Job: turn the torque of a gearbox shaft into thrust along a machine's rack. Axial positions count from the shaft's shoulder outward.

- Shaft: seat Ø32.04, 53.5 mm long, M12 thread in its end. A 10 mm wide key stands 3 mm proud from 2.5 to 34.5.
- Rack: module 3, 20°, straight teeth, 30 mm wide, its middle at 46.5. Its height is adjusted to the pinion.
- The shaft gives 184 Nm at peak, in both directions, and 600 rpm. The rack needs 6.8 kN and at least 1.5 m/s.
- A plate with a Ø90 bore must pass over the fitted pinion.
- Coolant and swarf reach the teeth.
- 1,500 a year.

Thrust and speed pull the size in opposite directions. With 19 teeth, 184 Nm gives only 6.5 kN; with 15, the rack moves at 1.4 m/s. Eighteen teeth give 6.8 kN and 1.7 m/s.

A profile shift of 0.4 thickens the teeth at the pitch circle from 4.7 to 5.6 mm. The tips then stand at Ø62.4, well inside the plate's bore. The teeth are 30 mm wide, from 31.5 to 61.5. Behind them a Ø48 neck, just under the root circle, lets the hob run out. The steel is 16MnCr5, case-hardened against wear by swarf.

The bore is ground to Ø32 and shrunk on. Its friction should carry 350 Nm, so the key is only a backup. Its keyway stays in the neck and ends in a groove from 31.5 to 35, so only the first 3.5 mm of the teeth stand on a thinned rim.

The outer end is countersunk for an M12 screw that lies flush.

CAD program (CadQuery, mm):

```python
"""Pinion."""

from math import acos, cos, degrees, pi, radians, sin, tan
import cadquery as cq

CLEAR = {3: 3.4, 4: 4.5, 5: 5.5, 8: 9, 10: 11, 12: 13.5}
HEAD_CONE = 2.24  # countersunk heads, ISO 10642
PINION_M = 3
PINION_Z = 18
PINION_SHIFT = 0.4
PINION_FACE = 30
PINION_L = 61.5
PINION_NECK = 48
PINION_D = PINION_M * (PINION_Z + 2 + 2 * PINION_SHIFT)
OUT_D = 32
OUT_L = 53.5
OUT_KEY = (10, 8, 32)
HUB_KEYWAY = 3.3


def polar(radius, angle):
    return radius * cos(radians(angle)), radius * sin(radians(angle))


def gear_outline(plane, module, teeth, shift, tip_d):
    """Involute teeth, 20 degrees, with a tooth on +Y."""
    pitch_r, alpha = module * teeth / 2, radians(20)
    base_r = pitch_r * cos(alpha)
    tip_r = tip_d / 2
    root_r = pitch_r - module * (1.25 - shift)
    involute = lambda a: tan(a) - a
    half = lambda r: degrees((pi / 2 + 2 * shift * tan(alpha)) / teeth + involute(alpha) - involute(acos(base_r / r)))
    start = max(base_r, root_r)
    radii = [start + (tip_r - start) * t for t in (0, 0.1, 0.3, 0.6, 1)]
    step = 360 / teeth
    outline = plane.moveTo(*polar(root_r, 90 - half(start)))
    for k in range(teeth):
        mid = 90 + k * step
        rising = [polar(r, mid - half(r)) for r in radii]
        falling = [polar(r, mid + half(r)) for r in reversed(radii)]
        if start > root_r:
            outline = outline.lineTo(*rising[0])
        outline = (
            outline.spline(rising[1:], includeCurrent=True)
            .threePointArc(polar(tip_r, mid), falling[0])
            .spline(falling[1:], includeCurrent=True)
        )
        if start > root_r:
            outline = outline.lineTo(*polar(root_r, mid + half(start)))
        outline = outline.threePointArc(
            polar(root_r, mid + step / 2), polar(root_r, mid + step - half(start))
        )
    return outline.close()


KEY_RUN_OUT = (40, 31.5, 35)  # chip room behind the keyway

shoulder = cq.Workplane("XY", origin=(0, 0, PINION_L - PINION_FACE))
teeth = gear_outline(shoulder, PINION_M, PINION_Z, PINION_SHIFT, PINION_D + 0.2).extrude(PINION_FACE)
toothed = (
    cq.Workplane("XY", origin=(0, 0, PINION_L - PINION_FACE))
    .circle(PINION_D / 2)
    .extrude(PINION_FACE)
    .edges("%CIRCLE")
    .chamfer(1)
    .intersect(teeth)
)
neck = (
    cq.Workplane("XY")
    .circle(PINION_NECK / 2)
    .extrude(PINION_L - PINION_FACE)
    .faces("<Z")
    .edges()
    .chamfer(0.5)
)

pinion = (
    toothed.union(neck)
    .faces(">Z")
    .workplane(origin=(0, 0, PINION_L))
    .cskHole(CLEAR[12], 12 * HEAD_CONE, 90)
    .faces("<Z")
    .workplane(origin=(0, 0, 0))
    .hole(OUT_D, OUT_L + 0.5)
    .faces("<Z")
    .edges(cq.selectors.RadiusNthSelector(0))
    .chamfer(1)
)

run_out = (
    cq.Workplane("XY", origin=(0, 0, KEY_RUN_OUT[1]))
    .circle(KEY_RUN_OUT[0] / 2)
    .extrude(KEY_RUN_OUT[2] - KEY_RUN_OUT[1])
)
keyway = cq.Workplane("XY").box(
    OUT_KEY[0], OUT_D / 2 + HUB_KEYWAY, KEY_RUN_OUT[1], centered=(True, False, False)
)

result = pinion.cut(run_out).cut(keyway)
```
